- Front half of a life-size head that wears hearing aids on a shop counter; 150 a year.
- Datum: table z = 0, middle x = 0, upright neck seam y = 0, face toward +y.
- Skull behind: meets it at y = 0 on the neck, and along a forehead plane through z = 250 at y = 0 that rises 30° forward. Skins run flush. Two 3 mm pins in the skull at x = ±35, z = 108 reach y = 3. Its two bosses for the panels' top screws, 10.5 mm across, stand square to the skin at y = 21, z = 262, from 6 to 15 mm under it, and reach under the forehead seam.
- Base below: flat at z = 104, with an oval collar 53.4 × 45.4 mm and 4 mm high. M3 screws come up at (±31, 17). Leads need a 28 mm way.
- Side panels, 3.75 mm thick: ovals 150 × 90 mm centred at y = 3.7, z = 213, tops leaning back 18.5°. One M3 screw each at y = 47, z = 181.5, square to the skin, through a cone on the panel's inside that narrows to 6.5 mm and ends 6 mm under the skin.
- Takes its share of 50 N on the crown.
- Nose no farther forward than y = 140. Indoors.

A free-form face at 150 a year does not pay for a mould, so it is a PLA filament print. It stands on its 8 mm neck flange, with support under chin and nose, in the collar recess and under the two panel bosses.

The wall is 8 mm thick. It steps in by up to 4 mm more behind the eyes, because the sockets sink up to about 6 mm into it.

Stepped lips overlap the skull's by about 3 mm along both seams and leave a 0.35 mm line outside. They locate the glued joint and close it to light. The pins enter 3.3 mm holes.

Each panel opening has a ledge 4.25 mm under the skin. The 3.75 mm panel therefore clears it and seats on its screw boss, where a cone centres it. Brass inserts take the panel and neck screws, since panels come off for service. Half an oval recess, 4.3 mm deep, fits over the collar.

The part in build123d (millimetres):

```python
"""Face."""

from functools import cache
from math import cos, exp, hypot, pi, radians, sin, tanh
from build123d import *

BUST = [
    (90.5, 60.5, -92.5, 19, (48, 76, 90, 97, 100.5, 101.5, 99, 88.5, 59)),
    (76, 68.5, -79, 35, (46.5, 71, 82, 84.5, 84.5, 83.5, 79.5, 73, 53.5)),
    (64, 76.5, -67.5, 52, (38.5, 61, 70, 71.5, 71, 70.5, 69.5, 63.5, 44)),
    (55.5, 86, -58, 69, (25.5, 42.5, 52, 56.5, 58.5, 58.5, 56.5, 50, 32.5)),
    (53.5, 94.5, -49, 86, (14.5, 27.5, 38.5, 46, 50.5, 51.5, 48.5, 41, 25.5)),
    (58, 102.5, -42, 102, (7, 18, 30, 40.5, 47, 48.5, 45, 36.5, 21.5)),
    (68, 106.5, -38, 116, (6.5, 15.5, 27, 38.5, 46, 48.5, 44.5, 35, 20)),
    (84, 107, -38, 128.5, (9.5, 18, 28, 38, 46, 49, 45, 34.5, 19)),
    (97.5, 112.5, -40.5, 140, (13, 23, 33, 42, 49, 50, 45, 34.5, 19)),
    (103, 125, -47.5, 151, (15.5, 28.5, 39.5, 49.5, 54, 52, 45, 33.5, 18.5)),
    (104.5, 142, -59, 163, (17, 33, 47.5, 57.5, 60, 55.5, 46, 33.5, 18)),
    (106, 162, -70.5, 177, (18.5, 37, 53, 63, 65.5, 60, 49.5, 35.5, 18.5)),
    (104, 184, -79.5, 194, (22.5, 42, 57.5, 67, 69.5, 65, 54.5, 39.5, 21)),
    (100.5, 207, -84, 213, (26.5, 46.5, 61, 69.5, 72.5, 69.5, 59.5, 44, 24)),
    (99.5, 230, -84.5, 232, (27.5, 47.5, 61.5, 70.5, 74.5, 72, 62.5, 46.5, 25.5)),
    (97, 252, -81, 252, (26, 46, 59.5, 68.5, 73.5, 72, 62.5, 46, 25)),
    (91.5, 272, -73.5, 272, (23.5, 41.5, 54.5, 64, 69, 67.5, 58, 41.5, 21.5)),
    (80.5, 290, -62.5, 290, (18, 33.5, 45.5, 54.5, 59, 57.5, 49, 34, 16.5)),
    (64.5, 303, -48.5, 303, (13, 24.5, 34, 41.5, 45, 44.5, 37, 25, 11.5)),
    (45, 311.5, -31.5, 311.5, (7.5, 14.5, 21, 25.5, 28, 28.5, 23, 15, 7)),
    (24, 316.5, -13, 316.5, (3, 6, 8.5, 10, 10.5, 11, 8.5, 6, 3)),
    (8, 318, 4, 318, (0.3, 0.6, 0.9, 1, 1.1, 1, 0.9, 0.6, 0.3)),
]
NECK_ROW = 4
JAW_LINE = [(3, 186), (7, 166), (15, 150), (27, 137), (42, 126), (58, 117), (74, 110)]  # y, z of the hollow behind the jaw
JAW_DEPTH, JAW_WIDTH = 4, 8
KEEL_FLANK, KEEL_HALF, KEEL_ENDS, KEEL_TOP = 1, 14, (185, 255), 303  # the soft ridge up to the crown: how far and where its flanks are sunk; z of its ends behind and in front, and where it fades
NAPE_CORD = (21, 152, 9, 25, 1.2)  # x, z, half width, half height, rise
SWELLS = {
    "brow": (25, 229, 16, 9, 1.7), "eye socket": (27, 212, 15, 9.5, -4.8), "eye corner": (16, 210, 6.5, 9, -3.6),
    "temple crease": (46, 211.5, 6, 3.5, -1.4), "eyeball": (30, 210.5, 9.5, 7, 2), "cheek": (32, 187, 17, 14, 1.4),
    "nose root": (0, 216, 10, 8, -1.2), "nose fold": (19.5, 175, 4.5, 7, -0.7), "nostril": (8.5, 175.3, 3.2, 1.6, -3.2),
    "philtrum": (0, 164, 3.2, 5, -0.9), "mouth corner": (25, 151.5, 3.5, 3, -1.3), "chin fold": (0, 134, 14, 4, -1.3),
}
NOSE = [(222, 0, 9), (217, 0.2, 8.5), (212, 1.3, 8), (206, 4.5, 8), (200, 8.3, 8.5), (194, 12.3, 9.5), (188, 16.8, 10), (183, 18.4, 10.5), (178.5, 16.6, 10.5), (175, 12.3, 8.5), (172.5, 5, 7.5), (170.5, 0.8, 7), (167, 0, 7)]  # z, rise, half width
NOSE_WING = (10.5, 178.5, 6, 6, 6.5)  # x, z, half width, half height, rise
EYE_X, EYE_Z, EYE_HALF, EYE_SLANT = 30, 209, 13.5, 0.13  # middle of the line from corner to corner
LID_OPEN, LID_RISE, LID_WIDTH = (5.5, 2.5), (1.9, 1.2), (3.2, 3.2)  # upper, lower
MOUTH_HALF, MOUTH_Z, MOUTH_BOW = 25.5, 151.3, 1.2
LIPS = [(30, 0), (24, 1.5), (19, 4.3), (14, 6.4), (10, 8.4), (7.5, 9), (5, 8.3), (2.5, 6.5), (0, 4.1), (-2.5, 4.9), (-5, 5.4), (-8.5, 4.7), (-11.5, 2.6), (-15, 0.3), (-19, 0)]  # height over the lip line, rise
WALL, EYE_ROOM, NAPE_ROOM = 8, 4, 4.5  # the wall steps in behind the eyes, and thickens into the neck flange
LEDGE_DEPTH = 4.25
SEAM, LIP, OUTER_LIP, INNER_LIP = 0.35, 3, 2.6, 3  # width of a seam's line; overlap behind it; where the two lips end under the skin
NECK_Z, FLANGE = 104, 8
BROW_Z, BROW_SLANT = 250, 30  # the forehead seam: where its plane crosses y = 0, and its slope
OVAL_AT, OVAL_LONG, OVAL_WIDE, OVAL_LEAN = (3.7, 213), 150, 90, 18.5
LEDGE, LEDGE_TIP_Z = 6, 155
PANEL_SCREWS = {"top": (21, 262), "rear": (-35.5, 206), "front": (47, 181.5)}  # y, z; each stands square to the skin
SEAT_SUNK, PANEL_BOSS_D, SKULL_SEAT_D, FACE_SEAT_D, SEAT_L = 6, 6.5, 10.5, 9, 9
SEAT_RIB, RIB_WAYS = (18, 7), {"top": (0, 0, 1), "rear": (0, -1, 0), "front": (0, 1, 0)}  # a rib ties each seat into the wall
NECK_SEAT, COLLAR_H, LEAD_WAY = (27, 23), 4, 28  # half axes of the collar's seat in the head; the way through the neck
NECK_SCREWS = [(side * x, y) for x, y in ((32, -18), (31, 17)) for side in (1, -1)]
HEAD_DOWELS = [(side * 35, -LIP, NECK_Z + FLANGE / 2) for side in (1, -1)]
BASE_FRONT = 65
INSERT_D = 4
INSERT_HOLE = 7
DOWEL_L = 12
DOWEL_SLIP = 3.3
PLAY = 0.3
LEAD_IN = 0.4
SIDES = (1, -1)  # right, left
FORWARD = (0, 1, 0)
RIGHT = (1, 0, 0)
DOWN, BACKWARD = (0, 0, -1), (0, -1, 0)
CUT = Mode.SUBTRACT


def fair(points, closed=False):
    """The fair cubic curve through points, as a function of a point's (fractional) number."""
    n, poles = len(points), [tuple(p) for p in points]
    for _ in range(25):
        poles = [tuple((6 * p - a - b) / 4 for p, a, b in zip(points[k], poles[k - 1], poles[(k + 1) % n])) if closed or 0 < k < n - 1 else poles[k] for k in range(n)]
    beyond = lambda end, inner: tuple(2 * a - b for a, b in zip(end, inner))
    poles = [poles[-1], *poles, *poles[:2]] if closed else [beyond(*poles[:2]), *poles, beyond(poles[-1], poles[-2])]

    def at(t):
        t = t % n if closed else t
        k = min(max(int(t), 0), len(poles) - 4)
        t -= k
        w = ((1 - t) ** 3, 3 * t**3 - 6 * t * t + 4, -3 * t**3 + 3 * t * t + 3 * t + 1, t**3)
        return tuple((w[0] * a + w[1] * b + w[2] * c + w[3] * d) / 6 for a, b, c, d in zip(*poles[k:k + 4]))
    return at


def spaced(first, counts):
    """Numbers from first on, with counts[k] even steps in the k-th whole one."""
    return [first + k + j / n for k, n in enumerate(counts) for j in range(n)] + [first + len(counts)]


def sampled(points, each):
    """Points along the fair curve through the given ones."""
    return list(map(fair(points), spaced(0, [each] * (len(points) - 1))))


def looked_up(line, key):
    """The values of a falling table at key, or None outside it."""
    for a, b in zip(line, line[1:]):
        if b[0] <= key <= a[0]:
            return [p + (q - p) * (key - a[0]) / (b[0] - a[0]) for p, q in zip(a[1:], b[1:])]


def bell(a, b=0):
    return exp(-a * a - b * b)


def step(a):
    return (1 + tanh(a)) / 2


def ring(points, stations=None):
    """A closed spline through points."""
    return Wire([Edge.make_spline(points, periodic=True, parameters=stations or list(range(len(points) + 1)))])


bust_row = fair([(*row[:4], *row[4]) for row in BUST])
jaw_line = [(y, z, 0.45 * sin(radians(10 * k))) for k, (y, z) in enumerate(sampled(JAW_LINE, 3))]  # fades out at both ends
nose_line, lip_line = sampled(NOSE, 6), sampled(LIPS, 6)


@cache
def bust_section(row):
    """The bust's outline at a row, as a function of the station: 0 the back, 10 the front, 20 the back again."""
    y_front, z_front, y_back, z_back, *widths = bust_row(row)
    across = fair([(w,) for w in (0, *widths[::-1], 0, *(-w for w in widths))], closed=True)

    def at(station):
        along = (1 - cos(station * pi / (len(widths) + 1))) / 2
        x, y, z = across(station)[0], y_back + (y_front - y_back) * along, z_back + (z_front - z_back) * along
        hollow = sum(bell((y - a) / JAW_WIDTH, (z - b) / JAW_WIDTH) * share for a, b, share in jaw_line if abs(z - b) < 3 * JAW_WIDTH)
        return Vector(x - JAW_DEPTH * hollow * tanh(x / 15), y, z)
    return at


def face_relief(x, z):
    """How far brows, eyes, nose and lips stand forward of the bust."""
    rise = sum(h * bell((x - side * cx) / w, (z - cz) / t) for cx, cz, w, t, h in SWELLS.values() for side in (SIDES if cx else (1,)))
    x = abs(x)
    # nose: a ridge with a wing on each side
    ridge, width = looked_up(nose_line, z) or (0, 1)
    wing_x, wing_z, wing_w, wing_t, wing_h = NOSE_WING
    rise += hypot(ridge * exp(-((x / width) ** 2.2)), wing_h * exp(-(hypot((x - wing_x) / wing_w, (z - wing_z) / wing_t) ** 3.5)))
    # lids: two bands round an almond
    across, over = (x - EYE_X) / EYE_HALF, z - EYE_Z - EYE_SLANT * (x - EYE_X)
    for way, opening, lid, wide, soft in zip(SIDES, LID_OPEN, LID_RISE, LID_WIDTH, (0.8, 2)):
        past = way * over - opening * (1 - across * across)
        rise += lid * step(past / 0.7) * step((wide - past) / soft) * step((1.1 - abs(across)) * 6)
    # lips: their profile shrinks toward the corners of the mouth
    full, over = max(1 - (x / (MOUTH_HALF + 3)) ** 2, 0), z - MOUTH_Z - MOUTH_BOW * bell((x - 9) / 6)
    lips = looked_up(lip_line, over / (0.3 + 0.7 * full)) or (0,)
    return rise + lips[0] * full**1.9 - 0.6 * bell(over / 0.9) * step((MOUTH_HALF - x) / 2)


def skull_relief(x, y, z):
    """How far the cords of the nape stand out of the bust, and the flanks of the crown's ridge lie under it."""
    flank = (hypot(x, 1) - 1) / KEEL_HALF
    keel = KEEL_FLANK * flank * exp((1 - flank * flank) / 2) * step((z - KEEL_ENDS[y > 0]) / 12) * step((KEEL_TOP - z) / 10)
    cord_x, cord_z, cord_w, cord_t, cord_h = NAPE_CORD
    return cord_h * bell((abs(x) - cord_x) / cord_w, (z - cord_z) / cord_t) * (y < 0) - keel


def bust_loft(rows, half_steps, depth=0, scalp=False, features=False):
    """The bust between the first and the last of rows, or what lies depth under its skin."""
    stations, rings = spaced(0, half_steps + half_steps[::-1]), []
    for row in rows:
        outline, points = bust_section(row), []
        for station in stations[:-1]:
            p = outline(station)
            normal = (outline(station + 0.2) - outline(station - 0.2)).cross(bust_section(row + 0.1)(station) - bust_section(row - 0.1)(station)).normalized()
            if scalp and rows[0] < row < rows[-1]:
                p += normal * skull_relief(*p)
            if depth:
                p -= normal * (depth + (depth == WALL) * NAPE_ROOM * bell((p.Y + 15) / 45, (p.Z - NECK_Z) / 12))
            if depth == WALL:
                p -= Vector(0, EYE_ROOM * bell(p.X / 40, (p.Z - EYE_Z) / 15) * step((p.Y - BASE_FRONT) / 5), 0)
            if features and p.Y > BASE_FRONT - 25:
                p += Vector(0, face_relief(p.X, p.Z) * step((p.Y - BASE_FRONT) / 5), 0)
            points.append(p)
        if depth and row in (rows[0], rows[-1]):  # the ends are flat
            back, front = points[0], points[len(points) // 2]
            points = [Vector(p.X, p.Y, back.Z + (front.Z - back.Z) * (p.Y - back.Y) / (front.Y - back.Y)) for p in points]
        rings.append(ring(points, stations))
    return Solid.make_loft(rings)


ROUND_STEPS, SCALP_STEPS = [2, 2, 2, 3, 3, 3, 3, 2, 2, 2], [5, 4, 2, 3, 3, 3, 3, 2, 3, 5]


@cache
def head(depth=0):
    """The head without its features; under the skin it ends one row short of the crown."""
    return bust_loft(spaced(NECK_ROW, [3] * (len(BUST) - NECK_ROW - (2 if depth else 1))), ROUND_STEPS if depth else SCALP_STEPS, depth, scalp=not depth)


def head_with_face():
    """The same, drawn finely where mouth, nose and eyes lie."""
    return bust_loft(spaced(NECK_ROW, [3, 3, 3, 3, 3, 9, 22, 24, 16, 28, 7, 3, 3, 3, 3, 3, 3]), [2, 2, 2, 3, 3, 3, 4, 8, 13, 17], scalp=True, features=True)


def facing(origin, way):
    """A place whose z axis points that way."""
    return Plane(origin=origin, z_dir=way).location


HERE = [Location()]


def rods(places, d, z0, z1, mode=Mode.ADD):
    """A cylinder from z0 to z1 at each place."""
    with Locations(*[place * Pos(0, 0, (z0 + z1) / 2) for place in places]):
        Cylinder(d / 2, abs(z1 - z0), mode=mode)


def turned(profile):
    """The solid that an outline of (radius, z) sweeps about z."""
    with BuildPart() as part:
        with BuildSketch(Plane.XZ):
            with BuildLine():
                Polyline(profile, close=True)
            make_face()
        revolve(axis=Axis.Z)
    return part.part


def bores(places, d, depth, lead=LEAD_IN, above=0.5):
    """A hole with a lead-in or countersink, down from each place."""
    tool = turned([(0, above), (d / 2 + lead, above), (d / 2 + lead, 0), (d / 2, -lead), (d / 2, -depth), (0, -depth)])
    with Locations(*places):
        add(tool, mode=CUT)


def across(outline, half=100):
    """A prism right across the product, on an outline of (y, z)."""
    with BuildPart() as part:
        with BuildSketch(Plane.YZ):
            with BuildLine():
                Polyline(outline, close=True)
            make_face()
        extrude(amount=half, both=True)
    return part.part


def band(y0, y1, z0=0, z1=330):
    return across([(y0, z0), (y1, z0), (y1, z1), (y0, z1)])


def neck_strip(y0, y1):
    return band(y0, y1, NECK_Z - 3, 165)


AROUND = range(0, 360, 5)


def on_skin(start, way):
    """Where a line from inside the head meets its skin, and the skin's normal there."""
    return max(head().find_intersection_points(Axis(start, way)), key=lambda hit: hit[0].dot(Vector(way)))


@cache
def oval_line(inset):
    """Points and normals round the right panel, inset from its seam."""
    spots = [Vector((OVAL_LONG / 2 - inset) * cos(radians(a)), (OVAL_WIDE / 2 - inset) * sin(radians(a))).rotate(Axis.Z, 90 + OVAL_LEAN) + Vector(OVAL_AT) for a in AROUND]
    return [on_skin((0, spot.X, spot.Y), RIGHT) for spot in spots]


def oval(*steps, start=0):
    """A plug through the right wall, by steps of (inset, depth) from outside in; its rings start that far round from the top."""
    first = AROUND.index(start)
    rings = [[p - normal * depth for p, normal in oval_line(inset)[first:] + oval_line(inset)[:first]] for inset, depth in steps]
    outside, inside = ([Vector(x, p.Y, p.Z) for p in points] for x, points in ((90, rings[0]), (30, rings[-1])))
    return Solid.make_loft([ring(points) for points in (outside, *rings, inside)], ruled=True)


BROW = Plane(origin=(0, 0, BROW_Z)).rotated((BROW_SLANT, 0, 0))


@cache
def brow_line():
    """Points round the head in the plane of the forehead seam, each with the skin's normal and the way down the skin."""
    hits = [on_skin(BROW.origin, BROW.x_dir * -sin(radians(a)) - BROW.y_dir * cos(radians(a))) for a in AROUND]
    return [(p, normal, (normal * normal.dot(BROW.z_dir) - BROW.z_dir).normalized()) for p, normal in hits]


def face_zone(back, gap, depth, lip):
    """All that lies before back and under the forehead seam, which runs in to depth, down by lip, and on through the wall."""
    rings = [[p + down * d - normal * k for p, normal, down in brow_line()] for d, k in ((gap, -3), (gap, depth), (lip, depth), (lip, WALL + 3))]
    wide = [Vector(1.3 * p.X, 1.7 * p.Y, p.Z) for p in rings[0]]
    floor, lid = [Vector(p.X, p.Y, 0) for p in wide], [BROW.origin + (p - BROW.origin) / 2 for p, _, _ in brow_line()]
    return Solid.make_loft([ring(points) for points in (floor, wide, *rings, lid)], ruled=True) & band(back, 150)


@cache
def screw_spot(name):
    return on_skin((0, *PANEL_SCREWS[name]), RIGHT)


def seats(names, sides=SIDES, sunk=SEAT_SUNK):
    """Where the named panel screws lie, sunk under the skin; y points along the seat's rib."""
    flipped = lambda v, side: Vector(side * v.X, v.Y, v.Z)
    spots = [(flipped(p - normal * sunk, side), flipped(normal, side), Vector(RIB_WAYS[name])) for name in names for p, normal in [screw_spot(name)] for side in sides]
    return [Plane(origin=p, x_dir=way.cross(normal), z_dir=normal).location for p, normal, way in spots]


def panel_boss(more):
    """A cone that guides the panel onto its seat"""
    r = PANEL_BOSS_D / 2 + more
    return turned([(0, 0), (r, 0), (r + 1.5, 2.6), (0, 2.6)])


FACE_SEATS = ("front",)
neck_inserts = lambda way: [facing((x, y, NECK_Z), DOWN) for x, y in NECK_SCREWS if y * way > 0]
dowels = lambda points, way=FORWARD: [facing(p, way) for p in points]


@cache
def head_room():
    """The hollow of the head over its neck flange, the seat of the base's collar, and the way through the flange."""
    with BuildPart() as room:
        add(head(WALL))
        add(band(-100, 130, 0, NECK_Z + FLANGE), mode=CUT)
        with BuildSketch(Plane.XY.offset(NECK_Z - 1)):
            Ellipse(*NECK_SEAT)
        extrude(amount=1 + COLLAR_H + PLAY)
        rods(HERE, LEAD_WAY, NECK_Z, NECK_Z + FLANGE + 1)
    return room.part


def lip_room(strip, body, mode):
    """The layer of a wall that lies inside body, or outside it."""
    with BuildPart() as layer:
        add(strip)
        add(body, mode=mode)
    return layer.part


def panel_openings(names, seat_d, start):
    """Cuts both windows; behind their ledges stand bosses with a heat-set insert each"""
    r, window = seat_d / 2, oval((0, -3), (0, LEDGE_DEPTH), (LEDGE, LEDGE_DEPTH), (LEDGE, WALL + 2), start=start)
    long, wide = SEAT_RIB
    rib = across([(0, -0.5), (long, -3.5), (r + 2, 0.5 - SEAT_L), (0, 0.5 - SEAT_L)], wide / 2)
    add([window, window.mirror(Plane.YZ)], mode=CUT)
    with Locations(seats(names)):
        add(turned([(0, 0), (r, 0), (r, -1), (r - 0.8, -SEAT_L), (0, -SEAT_L)]) + rib)
        add(panel_boss(PLAY), mode=CUT)
    bores(seats(names), INSERT_D, INSERT_HOLE)


with BuildPart() as face:
    add(head_with_face())
    add(band(-100, 130, 0, NECK_Z), mode=CUT)
    add(face_zone(-LIP, SEAM / 2, OUTER_LIP, LIP + PLAY), mode=Mode.INTERSECT)
    add(head_room(), mode=CUT)
    add(lip_room(neck_strip(-LIP - 2, SEAM / 2), head(INNER_LIP), CUT), mode=CUT)
    panel_openings(FACE_SEATS, FACE_SEAT_D, 0)
    add(band(-LIP - 1, 6, LEDGE_TIP_Z, LEDGE_TIP_Z + 10), mode=CUT)  # blunts the tip of the ledge
    rods(seats(["top"]), SKULL_SEAT_D + 2 * PLAY, -SEAT_L, 2.6, CUT)  # room for the skull's top seats
    bores(neck_inserts(1), INSERT_D, INSERT_HOLE - 0.5)
    bores(dowels(HEAD_DOWELS, BACKWARD), DOWEL_SLIP, DOWEL_L / 2 + 1)

result = face.part
```
